- Driven arm between a servo and the elbow of a robot's leg. Every leg has two, one pointing forward and one rearward, on hips 16.5 mm apart.
- Datum: hip axis; heights outward from the body's flank.
- Elbow axis 32 mm from the hip.
- Servo horn: single arm, 7 mm at the hub, 4 mm at the tip, 14 mm between centres, outer face at height 15. An M2 screw in the shaft holds arm and horn.
- Link: eye 3.5 thick, bore 3.1, centred at height 16.1, turning on a 3 m6 x 8 dowel pin that this arm holds. The link is 5.2 wide and folds to 45° either way.
- Room: heights 11 to 21.
- Loads: 0.18 N m at stall; a push on the foot brings 10 N sideways and about 0.5 N m of tilt to the elbow.
- At servo centre the arm stands 55° from straight down; the fitter must be able to see this.
- 240 a year.

With 240 a year, one shape should serve front and rear, left and right, so the outline is symmetrical about the arm's length. It is 7.2 mm thick.

The horn sits in a pocket of its own outline, 2.6 mm deep, so torque passes through the pocket's walls and not the screw. A 1.6 mm web above it takes the clamping, and the screw head sits in a recess.

The fork has a 3.8 mm gap for the 3.5 mm eye, and its root is pointed so that the link can fold to either side. The cheeks are bored 2.97 mm and grip the pin. The 0.5 N m tilt becomes about 90 N on cheeks 5.5 mm apart. Beside the bore of the 1.6 mm cheek that is some 17 MPa while the link lies in line with the arm. The robot stands with the link about square to the arm, and then the 90 N bends the cheek from the fork's sloping root, on average 6.3 mm from the pin: 570 N mm on a section of 1.6 x 7.4 mm, or some 40 MPa. The 10 N sideways bends the cheek across its thickness as well: the pin grips both cheeks, so about 5 N falls to this one, and 32 N mm on 7.4 x 1.6 mm add 10 MPa. PETG yields at 45 to 50 MPa, so at some 50 MPa the arm as drawn does not bear the push. Both cheeks must grow to 2.1 mm. They then stand 5.9 mm apart and take 85 N each, or 28 MPa, and the sideways push adds 6: some 34 MPa. That makes the arm 8 mm thick at the fork, as long as its pin, from height 12.1 to 20.1, which the room allows.

Two ticks on the hub lie 145° from the arm; at servo centre one of them points at the neighbouring hip. The arm is solid PETG, printed on edge so the fork's faces stand upright, then reamed.

The model, in build123d:

```python
"""Upper arm. x runs from the hip to the elbow, z outward from the middle of the fork."""

import math
from build123d import *

HORN_HUB = 7
HORN_TIP = 4
HORN_REACH = 14
HORN_TOP = 15
CLEAR = 2.4
LEAD_IN = 0.3
ARM = 32
HIP_RANGE = (15, 95)  # from straight down; the controller keeps the sum of a leg's two angles between 40 and 150
ARM_IN, ARM_T, HUB_R, ROOT_R, BOSS_R, ARM_EDGE = 12.4, 7.2, 6.2, 5.4, 3.3, 0.6
HORN_PLAY = 0.3
ARM_WEB, KEYHOLE_D, KEYHOLE_TIP, KEYHOLE_L = 1.6, 6, 4.4, 8
NEUTRAL, TICK = sum(HIP_RANGE) / 2, (0.6, 0.4, 2.4)  # with both servos centred, a tick on each hub points at the other hub's screw
CHEEK_OUT = 1.6
FORK_GAP = 3.8
CHEEK_IN = ARM_T - CHEEK_OUT - FORK_GAP
LINK_OUT = ARM_IN + CHEEK_IN + FORK_GAP / 2
PIVOT_D = 3
PIVOT_GRIP = 0.03
FORK_BORE = PIVOT_D - PIVOT_GRIP
FOLD = 45
SWING_GAP = 0.5
COLLAR = (5.2, 5.4)
LOW = (Align.CENTER, Align.CENTER, Align.MIN)


def polar(r, angle):
    return Vector(r * math.cos(math.radians(angle)), r * math.sin(math.radians(angle)))


def holes(places, way, d, depth, mouth=None):
    """Holes from the given places along way, with a 90 degree mouth."""
    mouth = mouth or d + 2 * LEAD_IN
    with Locations(*[Plane(p, z_dir=way) for p in places]):
        Cylinder(d / 2, depth, align=LOW, mode=Mode.SUBTRACT)
        Cone(mouth / 2, d / 2, (mouth - d) / 2, align=LOW, mode=Mode.SUBTRACT)


def teardrop(r0, r1, length):
    """Two circles on the x axis and their common tangents."""
    lean = math.degrees(math.acos((r0 - r1) / length))
    tip = Vector(length, 0)
    with BuildSketch() as outline:
        with BuildLine():
            ThreePointArc(polar(r0, lean), (-r0, 0), polar(r0, -lean))
            Line(polar(r0, -lean), tip + polar(r1, -lean))
            ThreePointArc(tip + polar(r1, -lean), tip + polar(r1, 0), tip + polar(r1, lean))
            Line(tip + polar(r1, lean), polar(r0, lean))
        make_face()
    return outline.sketch


def outline(points, plane=Plane.XY):
    """A closed polygon on a plane."""
    with BuildSketch(plane) as sketch:
        with BuildLine():
            Polyline(*points, close=True)
        make_face()
    return sketch.sketch


def prism(sketch, z0, z1, mode=Mode.ADD):
    """Extrudes a sketch of the xy plane between two heights."""
    extrude(Pos(0, 0, z0) * sketch, z1 - z0, dir=(0, 0, 1), mode=mode)


def fork_holes(x):
    """Reamed in line through a fork whose gap is centred on z = 0, with a lead-in on the inner side."""
    holes([(x, 0, -FORK_GAP / 2 - CHEEK_IN)], (0, 0, 1), FORK_BORE, ARM_T)


inner, outer = ARM_IN - LINK_OUT, ARM_IN + ARM_T - LINK_OUT
horn_top = HORN_TOP - LINK_OUT
with BuildPart() as arm:
    with BuildSketch(Plane.XY.offset(inner)) as plan:
        add(teardrop(ROOT_R, BOSS_R, ARM))
        Circle(HUB_R)
        fillet(plan.vertices().filter_by_position(Axis.X, 1, HUB_R), 8)
    extrude(amount=ARM_T)
    chamfer(arm.edges().group_by(Axis.Z)[0] + arm.edges().group_by(Axis.Z)[-1], ARM_EDGE)
    # The horn drives through a pocket of its own outline
    prism(teardrop((HORN_HUB + HORN_PLAY) / 2, (HORN_TIP + HORN_PLAY) / 2, HORN_REACH), inner, horn_top, Mode.SUBTRACT)
    holes([(0, 0, inner)], (0, 0, 1), HORN_HUB + HORN_PLAY, 1, HORN_HUB + HORN_PLAY + 0.8)
    prism(teardrop(KEYHOLE_D / 2, KEYHOLE_TIP / 2, KEYHOLE_L), horn_top + ARM_WEB, outer, Mode.SUBTRACT)
    Hole(CLEAR / 2)
    # Ticks to set the horn by, one for use as a front arm and one as a rear arm
    with BuildSketch(Plane.XY.offset(outer)):
        with PolarLocations(HUB_R, 2, 90 + NEUTRAL, 180 - 2 * NEUTRAL, endpoint=True):
            Rectangle(TICK[2], TICK[0], align=(Align.MAX, Align.CENTER))
    extrude(amount=-TICK[1], mode=Mode.SUBTRACT)
    # Fork, with a pointed root so that the link folds either way
    apex = Vector(ARM - (COLLAR[0] / 2 + SWING_GAP) / math.sin(math.radians(FOLD)), 0)
    slot = [apex, apex + polar(10, 180 + FOLD), (ARM + 5, -8), (ARM + 5, 8), apex + polar(10, 180 - FOLD)]
    prism(outline(slot), -FORK_GAP / 2, FORK_GAP / 2, Mode.SUBTRACT)
    fork_holes(ARM)

result = arm.part
```
